Stacked 70 mm long, these sheets form the twelve-tooth core of an eight-pole motor. All sizes are from the shaft's axis. The rotor is 104.6 mm across and needs 0.7 mm of air all round. The aluminium frame's bore is 164 mm and must grip the core with 0.1 mm of interference; a 3 mm bar clocks the core as it drops in. Dry, that grip would be gone at about 73 °C, as the frame outgrows the core by 0.0019 mm a kelvin. So the two are joined hot, with filled epoxy that sets at 150 °C in the 0.14 mm of play there, and the film stays pressed up to that temperature. Every tooth carries a coil of 68 turns of 1.2 mm wire, laid by a 3.6 mm needle that enters between two linings of 0.25 mm. End insulators locate by 2.5 mm pegs at radius 74, one on each tooth's centre line. The field alternates at 100 Hz at rated speed and 200 Hz at top speed. A year's motors take 840,000 sheets.

At 100 to 200 Hz, 0.5 mm M400-50A keeps eddy losses moderate without doubling the number of sheets. With 840,000 a year, a progressive die is the obvious process.

The interfaces set a 106 mm bore and a 164.1 mm outside. Teeth are 15 mm wide with parallel sides, so the flux density stays even along them. The yoke is about 8 mm at its thinnest, behind each slot's middle; it carries nearly 0.6 of a tooth's peak flux, so it runs a little denser than the teeth.

The slot mouth is 4.6 mm: two linings leave 4.1 mm for the 3.6 mm needle. The slot punch has corner radii of at least 0.3 mm, which spares it.

The 2.6 mm peg holes and the clocking groove lie on tooth centre lines, where the flux divides and the yoke can best spare the iron. The peg holes also align the sheets in the stacking jig.

The part in build123d (millimetres):

```python
"""Stator lamination."""

import math
from functools import cache
from build123d import *

STATOR_SEAT = 164
SHEET = 0.5
STATOR_GRIP = 0.1
STATOR_D, STATOR_BORE, TEETH, TOOTH_W, SHOE_R, YOKE_R, SLOT_MOUTH, PUNCH_CORNER = STATOR_SEAT + STATOR_GRIP, 106, 12, 15, 55, 71.5, 4.6, 0.3
TOOTH_ANGLES, SLOT_ANGLES = ([(k + step) * 360 / TEETH for k in range(TEETH)] for step in (0.5, 0))
GUIDE_D, GUIDE_ANGLE = 3, 285  # a groove in the rim: a bar in it clocks the stator as it drops into the frame
PAPER_T = 0.25
INSULATOR_PLAY = 0.05
PEG_R = 74
PEG_D = 2.5


def polar(r, degrees):
    return r * math.cos(math.radians(degrees)), r * math.sin(math.radians(degrees))


def turned(xy, degrees):
    return polar(math.hypot(*xy), math.degrees(math.atan2(xy[1], xy[0])) + degrees)


def outline(points, plane=Plane.XY):
    """A face through the points; a third number rounds that corner."""
    with BuildSketch(plane) as sketch:
        with BuildLine():
            Polyline(*[p[:2] for p in points], close=True)
        make_face()
        for x, y, *radius in points:
            if radius:
                fillet(sketch.vertices().sort_by_distance((x, y, 0))[0], radius[0])
    return sketch.sketch


def slot_wall(start, inset=0.0):
    """The wall of the slot on +x, drawn in by inset, from x = start in its mouth round to the mouth's other side; each corner has its radius."""
    half, mouth, flank = 180 / TEETH, SLOT_MOUTH / 2 - inset, TOOTH_W / 2 + inset
    (cos, sin), shoe, yoke, hollow = polar(1, half), SHOE_R + inset, YOKE_R - inset, PUNCH_CORNER + PAPER_T - inset
    side = [(start, mouth, 0), ((shoe - mouth * sin) / cos, mouth, PUNCH_CORNER + inset), *[(*turned((r, -flank), half), hollow) for r in (shoe, yoke)]]
    return [*[(x, -y, r) for x, y, r in side], (yoke / cos, 0, hollow), *side[::-1]]


def slot_outline():
    """The slot's punch, which runs on into the bore."""
    return [(x, y, r or PUNCH_CORNER) for x, y, r in slot_wall(STATOR_BORE / 2 - 2)]


@cache
def stator_section():
    with BuildSketch() as sketch:
        Circle(STATOR_D / 2)
        Circle(STATOR_BORE / 2, mode=Mode.SUBTRACT)
        slot = outline(slot_outline())
        with PolarLocations(0, TEETH):
            add(slot, mode=Mode.SUBTRACT)
    return sketch.sketch


with BuildPart() as lamination:
    extrude(stator_section(), amount=SHEET)
    with Locations(*[polar(PEG_R, a) for a in TOOTH_ANGLES]):  # for the insulators' pegs; the stacking jig holds the sheets by these too
        Hole(PEG_D / 2 + INSULATOR_PLAY)
    with Locations(polar(STATOR_D / 2, GUIDE_ANGLE)):
        Hole(GUIDE_D / 2)

result = lamination.part
```
